- Clamps the fixed shaft of a hub motor into its carrier from below.
- Datum: middle of the shaft's lower flat; x across the shaft, y along it, z up.
- Shaft: 17 mm diameter, 14 mm across flats. The flat is 9.6 mm wide and lies in the carrier for 40 mm.
- Carrier: aluminium boss, 56 x 40 mm, its face 1 mm above the flat, with four M6 threads at x ±15, y ±10.
- Load: 560 N on the tyre, 55 mm outboard, with 370 N of side force 82.5 mm below the shaft's axis; together they tilt the shaft with 61 N m.
- Room: an opening 64 mm wide in x; nothing below z = −25.
- 400 a year.

The 1 mm gap means that the cap bears on the shaft alone, so all the screw force becomes grip. At 8 N m each M6 screw pulls about 6.7 kN, 26.7 kN in all. Over 40 mm of shaft that resists 26.7 x 40 / 6 = 178 N m before the joint begins to open, nearly three times the 61 N m.

This force bends the cap over the narrow flat. With even pressure the moment in the middle is 13.3 kN x (15 − 2.4) mm = 168 N m, which is 251 MPa on a section of 40 x 10 mm. S235 would yield; S355 holds. At 8 mm thickness even S355 would be overstressed, at 393 MPa.

The shape is a flat plate with the boss's outline and four 6.6 mm holes, so it is laser-cut, drilled in a jig and zinc plated.

The model, in CadQuery:

```python
"""Axle cap. Bridges the shaft's lower flat. Its four screws are tightened to 8 N m."""

import cadquery as cq

SIDES = (1, -1)
clear = {3: 3.4, 4: 4.5, 6: 6.6, 8: 9}  # ISO 273 medium clearance holes


def corners(length, width, x=0, y=0):
    return [(x + a * length / 2, y + b * width / 2) for a in SIDES for b in SIDES]


carrier_w = 40
boss_l = 56
clamp_screws, axle_cap_t = corners(30, 20), 10

cap = (
    cq.Workplane("XY")
    .box(boss_l, carrier_w, axle_cap_t, centered=(True, True, False))
    .translate((0, 0, -axle_cap_t))
    .edges("|Z")
    .fillet(4)
    .faces(">Z")
    .workplane(origin=(0, 0, 0))
    .pushPoints(clamp_screws)
    .hole(clear[6])
)

result = cap
```
